A wire bonder's sledge glides by hand on three balls, up to 7 mm in any direction, and has to be pressed down on them and braked by about 6 N, so that it keeps its aim. The pressing part sits on a fixed upright M6 stud, between the sledge's machined aluminium face, 45 mm square with a 21 mm square window round the stud, and a coil spring of 11.2 mm bore and 14 mm outside diameter, which gives 62 N at a length of 9 mm. The spring's upper end bears on an 18 mm washer fixed 13 mm above the face; should a load on the table's rim lift the sledge, it must stop after 0.3 mm. We need 200 a year, and nothing may be oiled.

The drag wanted is a tenth of the spring's force, which is about the friction of dry PTFE on metal. It needs no oil and moves off without a jerk, which matters when aiming. The pad is turned from rod.

Its flange is 30 mm across and 4 mm thick, which leaves the spring its 9 mm under the washer. With the sledge moved 7 mm, the face still reaches 22.5 - 7 = 15.5 mm from the stud, so the 15 mm radius never runs over its edge. In the middle position about 230 mm² touch, and the pressure is 62 / 230 = 0.27 MPa. The lower rim is chamfered by 0.5 mm.

A boss of 10.8 mm centres the spring. It rises to 12.7 mm, 0.3 mm short of the washer, so a lifting sledge soon meets a solid stop instead of compressing the spring further. The 6.1 mm bore slides on the stud and keeps the pad from wandering with the sledge.

The model, in CadQuery:

```python
"""Drag pad. Its boss centres the spring, and meets the washer before the sledge can tip."""

import cadquery as cq

HOLD_STUD = (6, 60)
DRAG_PAD = (30, 4)
DRAG_SPRING = (11.2, 14, 9)
DRAG_LIFT = 0.3

(d, thick), bore, neck = DRAG_PAD, HOLD_STUD[0] / 2 + 0.05, DRAG_SPRING[0] / 2 - 0.2
top = thick + DRAG_SPRING[2] - DRAG_LIFT

result = (
    cq.Workplane("XZ")
    .polyline([(bore, 0), (d / 2 - 0.5, 0), (d / 2, 0.5), (d / 2, thick), (neck, thick), (neck, top), (bore, top)])
    .close()
    .revolve(360, (0, 0, 0), (0, 1, 0))
)
```
